- Middle section of a servo motor's body. It holds the stator core, takes its torque and carries its heat away. Lengths run from the front face; x and y from the motor's axis.
- Stator core: steel, 76.10 across, 42 long, from 14 to 56. Peak torque 7.17 N m. It must stay tight with the frame at 105 °C.
- End castings: a spigot 75.97 across and 3.5 long enters each end, with an O-ring. The end faces are 60 apart.
- Four M4 screws clamp the castings together and pass at (±35.5, ±22.5).
- Four M6 cap screws, heads 10 across, are driven past the body at (±31.8, ±31.8).
- The body may not exceed 80 × 80.
- 10,000 a year.

The section is the same over the whole length, so it is extruded in 6063-T6, sawn, bored and faced to 60. The extrusion brings the 73 mm void and four 4.6 mm ways for the M4 screws, which saves deep drilling.

The corners are relieved with R5.3 round each M6 axis, 0.3 more than the head's radius. Between that root and the 76 mm bore 1.7 mm of wall is left, and 2 mm at the flats.

The rear bore stops 14 mm from the front, and the shoulder, 1.5 wide, locates the core. The frame is shrunk on with 0.1 of grip, a mean stress of 69,000 × 0.1 / 76 = 91 MPa. From 20 to 105 °C, aluminium outgrows steel by about 11.4e-6 × 85 × 76 = 0.074. The remaining 0.026 still presses with about 1.2 MPa, good for some 70 N m at a friction of 0.15. That is at nominal sizes: a bore at the top of H6 is 0.019 wider, which leaves 0.007 and some 19 N m, and a core 0.01 under size would then be loose at 105 °C. So the frame must go on with retaining compound; even 1 MPa of shear over the joint holds π × 76 × 42 × 38 = 380,000 N mm, or 380 N m.

A short 76 mm bore in front takes the other spigot. Both mouths have lead-ins.

The part in build123d (millimetres):

```python
"""Frame."""

from build123d import *

SQUARE = 80
RELIEF_AT = 26.5  # walls of the corner reliefs, from the axis
RELIEF_R = 5.3  # about the M6 axes, so that ISO 4762 M6 heads pass along the body
RIB_R = 3
BRACKET_L = 16
FRAME_L = 60
LEAD_IN = 0.4
FRAME_AT = BRACKET_L  # this and STACK_AT run from the motor's mounting face, 16 before the frame's front face
BODY_SCREWS = [(i * 35.5, j * 22.5) for i in (-1, 1) for j in (-1, 1)]
REGISTER_D = 76  # both ends of the frame
SPIGOT_L = 3.5
STACK_AT = 30
FRAME_VOID_D = 73  # as extruded
FRAME_PORT_D = 4.6  # extruded ways for the body screws


def outline(points):
    """A closed outline; a point's third number rounds that corner."""
    area = sum(p[0] * q[1] - q[0] * p[1] for p, q in zip(points, [*points[1:], points[0]]))
    with BuildSketch() as sketch:
        Polygon(*[p[:2] for p in (points if area > 0 else points[::-1])], align=None)
        for x, y, radius in (p for p in points if len(p) > 2 and p[2]):
            fillet(sketch.vertices().sort_by_distance((x, y, 0))[0], radius)
    return sketch.face()


def half_section(points):
    """Radius and station pairs, to be revolved about z."""
    return Plane.XZ * outline(points)


def inside(contour):
    """The stock between a bored contour and the axis."""
    return half_section([*contour, (0, contour[-1][1]), (0, contour[0][1])])


def body_corners():
    """The square with its four corner reliefs, as corners with their radii."""
    half = SQUARE / 2
    corner = [(half, RELIEF_AT, RIB_R), (RELIEF_AT, RELIEF_AT, RELIEF_R), (RELIEF_AT, half, RIB_R)]
    points = []
    for _ in range(4):
        points += corner
        corner = [(-y, x, r) for x, y, r in corner]
    return points


def body_section(z):
    return Pos(0, 0, z) * outline(body_corners())


FRAME_SHOULDER = STACK_AT - FRAME_AT
STATOR_SEAT = [(REGISTER_D / 2 + LEAD_IN, FRAME_L), (REGISTER_D / 2, FRAME_L - 2 * LEAD_IN), (REGISTER_D / 2, FRAME_SHOULDER), (FRAME_VOID_D / 2 - 1, FRAME_SHOULDER)]
FRONT_REGISTER = [(REGISTER_D / 2 + LEAD_IN, 0), (REGISTER_D / 2, 2 * LEAD_IN), (REGISTER_D / 2, SPIGOT_L + 0.5), (FRAME_VOID_D / 2 - 0.5, SPIGOT_L + 2)]

with BuildPart() as frame:
    extrude(body_section(0), FRAME_L)
    Hole(FRAME_VOID_D / 2)
    for bore in (STATOR_SEAT, FRONT_REGISTER):
        revolve(inside(bore), Axis.Z, mode=Mode.SUBTRACT)
    with Locations(*BODY_SCREWS):
        Hole(FRAME_PORT_D / 2)

result = frame.part
```
